- One of two supports that hang a fixed cross shaft under a robot's deck; the drive suspension swings on that shaft.
- Datum: shaft axis, 30 mm below the deck's underside. Shaft diameter 19.95 mm; it must neither turn nor slide.
- Two M6 × 40 screws come down through 24 mm of beam and deck, 17 mm ahead of and behind the axis.
- The supports' middles stand 40 mm apart along the shaft. A suspension bush begins 10.1 mm outboard of each middle.
- A cross tube swings behind, never nearer than 41 mm to the axis. Keep at least 30 mm above the floor, which lies 62 mm below the axis.
- Load: 950 N fore and aft at the shaft, when the robot turns on the spot at peak torque.
- 80 a year.

The load acts 30 mm below the deck and tries to tip the block. Over a 50 mm long foot the far screw sits 42 mm from the tipping edge, so it pulls with about 950 × 30/42 = 680 N. Sixteen millimetres of M6 thread in aluminium carry that easily. The threads are 18 mm deep, so the screws do not bottom.

A length of 20 × 50 mm bar, sawn to 50 mm, needs only drilling and boring. The 20 mm width ends 0.1 mm short of the suspension bush and so also locates it. The bore is 20 mm with broken edges, which lets the shaft slide in.

Below the bore 10 mm of metal remains, threaded M6 for a set screw. Pressed against the shaft from underneath, it stops both turning and sliding. The block ends 20 mm below the axis and leaves 42 mm to the floor.

CAD program (build123d, mm):

```python
"""Shaft block. The origin is on the shaft's axis, which runs along X."""

from build123d import *

PITCH = {3: 0.5, 4: 0.7, 5: 0.8, 6: 1, 10: 1.5}
LEAD_IN = 0.5
DECK_Z = 92
ROCKER_Z = 62
SHAFT_D = 20
SHAFT_BLOCK, SHAFT_BOLT_Y, SHAFT_BLOCK_THREAD = (20, 50, 50), 17, 18
CUT = Mode.SUBTRACT


def level(z):
    return Plane.XY.offset(z)


def both_sides(corners):
    """The right half of an outline, followed by its mirror image."""
    return [*corners, *[(-u, *rest) for u, *rest in corners[::-1]]]


def outline(corners):
    """A face through corners (u, v) or (u, v, radius)."""
    with BuildSketch() as sketch:
        Polygon(*[c[:2] for c in corners], align=None)
        for u, v, *radius in corners:
            if any(radius):
                fillet(sketch.vertices().sort_by_distance((u, v))[0], radius[0])
    face = sketch.face()
    return face if face.normal_at().Z > 0 else -face


def pins(plane, spots, d, length, mode=Mode.ADD):
    with BuildSketch(plane) as sketch:
        with Locations(*spots):
            Circle(d / 2)
    extrude(sketch.sketch, length, mode=mode)


def holes(plane, spots, d, depth):
    pins(plane, spots, d, -depth, CUT)


def tapped(plane, spots, m, depth):
    """Blind threads, drilled three pitches deeper."""
    holes(plane, spots, m, depth)
    holes(plane, spots, m - PITCH[m], depth + 3 * PITCH[m])


def pads(plane, spots, size, length, radius=0, mode=Mode.ADD):
    with BuildSketch(plane) as sketch:
        with Locations(*spots):
            RectangleRounded(*size, radius) if radius else Rectangle(*size)
    extrude(sketch.sketch, length, mode=mode)


ORIGIN = [(0, 0)]

(width, length, height), top, r, e = SHAFT_BLOCK, DECK_Z - ROCKER_Z, SHAFT_D / 2, LEAD_IN
with BuildPart() as block:
    pads(level(top), ORIGIN, (width, length), -height)
    revolve(outline(both_sides([(width / 2, 0), (width / 2, r + e), (width / 2 - e, r)])), Axis.X, mode=CUT)
    tapped(level(top), [(0, way * SHAFT_BOLT_Y) for way in (-1, 1)], 6, SHAFT_BLOCK_THREAD)
    holes(Plane.XY, ORIGIN, 6, height)

result = block.part
```
